- Purpose: keep loose cables off a spinning shaft in the elbow of a robot. The cables lie round it in three turns, and wind and unwind as the joint moves.
- Datum: inner face of the motor plate, positive towards the reducer.
- The plate has a 60 mm bore, 13 mm deep, on the shaft's axis; the tube is held there only.
- Shaft: 50 mm across up to 28 mm, then 40 mm. It turns at up to 3,280 rpm.
- The reducer's face lies at 110 mm and turns relative to the plate.
- Outside, stay within 90 mm across, so that the cables can wind in.
- Load: light rubbing and pressure from greased cables. The thinnest are loose brake wires, AWG 22, about 1.3 mm across.
- Quantity: 1,000 a year.

The shaft needs clearance inside and the cables need room outside, so the tube is bored to 54 mm, 2 mm clear of the shaft all round, and is 66 mm outside. The 6 mm wall is stiff enough to stand from one end.

That end is a spigot of 60.09 mm, pressed 12 mm into the plate. The step up to 66 mm seats on the plate's face and sets the tube square. The free end stops at 109 mm, 1 mm short of the turning reducer. The brake wires, about 1.3 mm thick, are too thick for that gap; one of 2 mm would let them slip through onto the shaft, with 0.7 mm to spare.

All end edges are chamfered 0.5 mm, inside and out, because cables rub there. It is turned from 6061-T6, which is light and doesn't rust under the grease.

CAD program (CadQuery, mm):

```python
"""Guard tube. The brief's datum, the plate's inner face, lies at z = -284; z points towards the reducer."""

import cadquery as cq

LEAD_IN = 0.5

PLATE_FLOOR = -284

result = (
    cq.Workplane("XY", origin=(0, 0, PLATE_FLOOR))
    .circle(66 / 2)
    .extrude(-175 - PLATE_FLOOR)  # ends 1 mm short of the reducer, to keep out wires of 1.3 mm
    .faces("|Z")
    .edges()
    .chamfer(LEAD_IN)
    .faces("<Z")
    .workplane()
    .circle(60.09 / 2)
    .extrude(PLATE_FLOOR + 296)
    .faces("<Z")
    .edges()
    .chamfer(LEAD_IN)
    .faces("<Z")
    .workplane()
    .hole(54)
    .edges(cq.selectors.RadiusNthSelector(0))
    .chamfer(LEAD_IN)
)
```
